Two status lamps sit on a circuit board in the sealed pod of a pool cleaner, and their light has to reach the outside without letting water in at 3 m depth (30 kPa). Take the top of the pod's lid as z = 0. The lid is 3 mm thick and has a slot with round ends, 12.2 × 6.6 mm. The board lies at z = −8.4. Above the lid the shell slopes along the slot: within 8 mm of the slot's middle its underside falls from about z = 2.1 to 1.3, and from end to end of the slot its visible surface falls from about z = 5.4 to 4.9; its slot is 12.4 × 6.8 mm at the narrowest. The window should end about flush and show an even glow from poolside, through years of sun and chlorine. The pool cleaner is built 30,000 times a year.

It must be clear, tough and easy to bond, which points to polycarbonate, injection moulded with a tint. The grade must be UV-stabilised, for plain polycarbonate yellows and turns brittle in years of sun.

The body is 12 × 6.4 mm and rises to z = 5.4, level with the shell at its higher end and 0.5 mm proud at the lower, so that no dirt settles on it. A flange 2 mm wide and 1.2 mm thick rests on the lid. It gives the adhesive a flat ring and carries the water's push on body and flange, 143 mm² × 0.03 MPa = 4.3 N, straight into the lid. The shell's underside lies 0.1 to 0.9 mm above, so the flange is trapped even if the bond ages.

Below the lid the pipe reaches to z = −4.5, nearer the lamps. It is hollow from that end, with walls and window 1.8 mm thick. A solid block would sink and show it on the visible face; the hollow also lets the two lamps' light spread before it meets the window. A clear window would still show them as two bright points, not an even glow, so its inner face is moulded matt. So is the pipe's lower rim, for the clear walls would carry the lamps' image up round the hollow. The mould is spark-eroded for both, at the end of the core and round its foot. Both faces lie square to the draw, so they need no more draft. The finish has no shape in the model below; a comment there calls for it.

The model, in CadQuery:

```python
"""Light pipe. Its flange is bonded watertight on the lid, and lies trapped under the shell.

Here z is measured from the pool floor: the lid's top, z = 0 in the brief, is at CONSOLE_Z = 173.
"""

import cadquery as cq

DRAFT = 1
RIB_DRAFT = 0.6
LAMP_L = 12
LAMP_W = 6.4
LAMP_TOP = 178.4
LAMP_FOOT, LAMP_FLANGE, LAMP_FLANGE_T, LAMP_WALL = 168.5, 2, 1.2, 1.8
CONSOLE_Z = 173


def up(z):
    return cq.Workplane("XY", origin=(0, 0, z))


def down(z):
    return cq.Workplane(cq.Plane(origin=(0, 0, z), xDir=(1, 0, 0), normal=(0, 0, -1)))


head = up(CONSOLE_Z).slot2D(LAMP_L, LAMP_W).extrude(LAMP_TOP - CONSOLE_Z, taper=RIB_DRAFT)
flange = (
    up(CONSOLE_Z)
    .slot2D(LAMP_L + 2 * LAMP_FLANGE, LAMP_W + 2 * LAMP_FLANGE)
    .extrude(LAMP_FLANGE_T, taper=RIB_DRAFT)
)
foot = down(CONSOLE_Z).slot2D(LAMP_L, LAMP_W).extrude(CONSOLE_Z - LAMP_FOOT, taper=RIB_DRAFT)

# the hollow: its end and the rim round its mouth are moulded matt, to blur the lamps
hollow = (
    up(LAMP_FOOT)
    .slot2D(LAMP_L - 2 * LAMP_WALL, LAMP_W - 2 * LAMP_WALL)
    .extrude(LAMP_TOP - LAMP_FOOT - LAMP_WALL, taper=DRAFT)
)

pipe = head.union(flange).union(foot).cut(hollow)

result = pipe
```
